Six small electronic units ride in a spraying drone: a flight controller, a power module, a receiver, a hub, a satellite unit, and an antenna on top of that. None has screw holes. We want one mounting piece that fits under all of them and softens the rotors' vibration, at 52 to 68 turns a second.

Measured from the mounting piece's centre, the rectangular units share a footprint of 32 × 38 mm, and the antenna is a disc 46 mm across. The plate under three of them is flat for 37 mm between its slots and is 70 mm long. The heaviest load on one piece is 105 g, and a hard landing brings 3 g. Inside the housing it is dry, 0 to 40 °C. Quantity: 18,000 a year.

One pad would suit every footprint. At 28 × 36 mm it stays inside the shared 32 × 38 mm, by 2 mm at the sides and 1 mm at the ends. With corners of 3 mm its furthest point is 21.6 mm from the centre, so it also hides under the 46 mm disc, and it fits the 37 mm flat between the slots.

That leaves about 1,000 mm² of adhesive. 105 g at 3 g would be 3.1 N, or 3 kPa, which is little for double-sided foam tape.

I use damping foam with adhesive on both faces, cut on a steel-rule die. It needs no screws, and a unit can be peeled off for replacement. How much vibration gets through must be measured on the running aircraft.

A pad 2 mm thick, though, holds the units but does not soften vibration at rotor speed. For that, a unit's natural frequency on its foam must lie below 52 / 1.41 = 37 Hz. Even under 105 g this takes less than 5.6 N/mm, or a foam modulus under 11 kPa at this area and thickness. Soft foam has about 50 kPa, which gives 25 N/mm and 78 Hz, so the vibration grows instead.

So the flight controller, which weighs 87 g and holds the motion sensors, stands on four blocks, one near each corner and beyond the ends of the plate's slots: 11 × 11 mm and 10 mm thick, in foam of at most 50 kPa. They give 2.4 N/mm and 27 Hz, and let through under 40% at 52 turns a second. The other units need softening too. The satellite unit gets the same four blocks: with the antenna on top it weighs 105 g, which gives 24 Hz. The power module, the receiver and the hub weigh only 18 to 45 g, so each gets four blocks of 6 × 6 mm, also 10 mm thick and cut from the same foam: 0.72 N/mm, and at most 32 Hz. The pad, 2 mm thick, goes only between the satellite unit and the antenna, where the blocks below have already softened the vibration.

The hub's blocks load their adhesive most: 45 g at 3 g is 1.3 N on 144 mm², or 9 kPa, still little for the tape. Blocks lift the units 8 mm higher than a pad would. The antenna, which comes nearest to the housing's lid, stays about 4 mm clear of it, so there is no room for blocks under the antenna itself.

The one piece that the brief asks for thus becomes three sizes, and the lead engineer has to accept that. The larger blocks would put the 18 g receiver at 58 Hz, amid the rotor speeds, and four of the smaller ones would be squeezed by 4.3 mm under 105 g at 3 g. In place of 18,000 equal pieces, 3,000 drones a year take 24,000 larger blocks, 36,000 smaller ones and 3,000 pads.

The model, in FreeCAD, builds one larger block. For the smaller block or the pad, its name goes in place of LARGER_BLOCK:

```python
"""Foam block, one of the four under the flight controller; smaller block and pad are built by their names."""

import FreeCAD as App
import Part
from FreeCAD import Vector

FOAM_T = 2


def pad(x0, x1, y0, y1, radius, start, end):
    """A rectangle drawn out from start to end along z, with its corners rounded by the radius."""
    block = Part.makeBox(x1 - x0, y1 - y0, end - start, Vector(x0, y0, start))
    if radius:
        middle = (start + end) / 2
        corners = [e for e in block.Edges if abs(e.CenterOfMass.z - middle) < 1e-6]
        block = block.makeFillet(radius, corners)
    return block


BLOCK_T = 10  # foam of 2 mm would magnify the rotors' vibration
# half sizes, corner and thickness
LARGER_BLOCK = (5.5, 5.5, 0, BLOCK_T)  # four each under flight controller and satellite unit
SMALLER_BLOCK = (3, 3, 0, BLOCK_T)  # four each under power module, receiver and hub
FOAM_PAD = (14, 18, 3, FOAM_T)  # one under the antenna

x, y, corner, thick = LARGER_BLOCK
foam = pad(-x, x, -y, y, corner, 0, thick)

result = foam
Part.show(result)
```
